- Hangs the axle of a greasing felt gear under the carriage of a linear axis.
- Datum: the axle's centre; x points to the drive pinion, y to the rack.
- Above: the carriage's flat underside, with two M5 threads at x = ±6.5, y = -30.
- Below: the axle's end face, 11.9 across, with an M6 thread for a countersunk screw. Nothing may stand up between plate and carriage.
- The felt must be nudged towards or away from the pinion when it is fitted, and changed without removing the drive.
- Room: the pinion's teeth begin at x = 17, the rack at y = 24.
- Only the felt's light drag loads it. Greasy, indoors; 300 a year.

A small flat part with almost no load suits laser-cut S235, blackened. At 6 thick it takes the countersink for the axle's M6 screw, 14 across, and still has about 2 of straight hole below it. The head ends under the face, so the plate lies flat on the carriage.

The outline is 30 × 54 with corners of radius 4. Its half width of 15 stays clear of the pinion's teeth. The length runs away from the rack, to where the two M5 screws can be reached from the open channel. With them out, plate, axle and felt slide out together.

The M5 holes are 6 wide. That gives half a millimetre each way for setting the felt against the pinion before the screws are tightened.

The model, in FreeCAD:

```python
"""Axle plate. Lies on the face that takes the axle, which stands on the origin."""

import FreeCAD as App
import Part
from FreeCAD import Vector

CLEAR_D = {3: 3.4, 4: 4.5, 5: 5.5, 6: 6.6, 8: 9}
AXLE_PLATE_L, AXLE_PLATE_W, AXLE_PLATE_T, AXLE_PLATE_R = 54, 30, 6, 4
AXLE_PLATE_REACH, AXLE_PLATE_PITCH = 30, 13  # its screws stand on the side away from the rack
AXLE_PLATE_HOLE_D, AXLE_SINK_D = 6, 14  # the wide holes let the felt be set to the pinion


def row(middle, pitch, count):
    return [middle + pitch * (k - (count - 1) / 2) for k in range(count)]


AXLE_PLATE_HOLES = [(x, -AXLE_PLATE_REACH) for x in row(0, AXLE_PLATE_PITCH, 2)]

plate = Part.makeBox(AXLE_PLATE_W, AXLE_PLATE_L, AXLE_PLATE_T,
                     Vector(-AXLE_PLATE_W / 2, AXLE_PLATE_W / 2 - AXLE_PLATE_L, 0))
corners = [e for e in plate.Edges if e.BoundBox.ZLength > AXLE_PLATE_T / 2]
plate = plate.makeFillet(AXLE_PLATE_R, corners)
for x, y in AXLE_PLATE_HOLES:
    plate = plate.cut(Part.makeCylinder(AXLE_PLATE_HOLE_D / 2, AXLE_PLATE_T + 2, Vector(x, y, -1)))

# ISO 10642 M6, its head under the face
plate = plate.cut(Part.makeCylinder(CLEAR_D[6] / 2, AXLE_PLATE_T + 2, Vector(0, 0, -1)))
sink_depth = (AXLE_SINK_D - CLEAR_D[6]) / 2  # 90 degree head
plate = plate.cut(Part.makeCone(CLEAR_D[6] / 2, AXLE_SINK_D / 2, sink_depth,
                                Vector(0, 0, AXLE_PLATE_T - sink_depth)))

result = plate
Part.show(result)
```
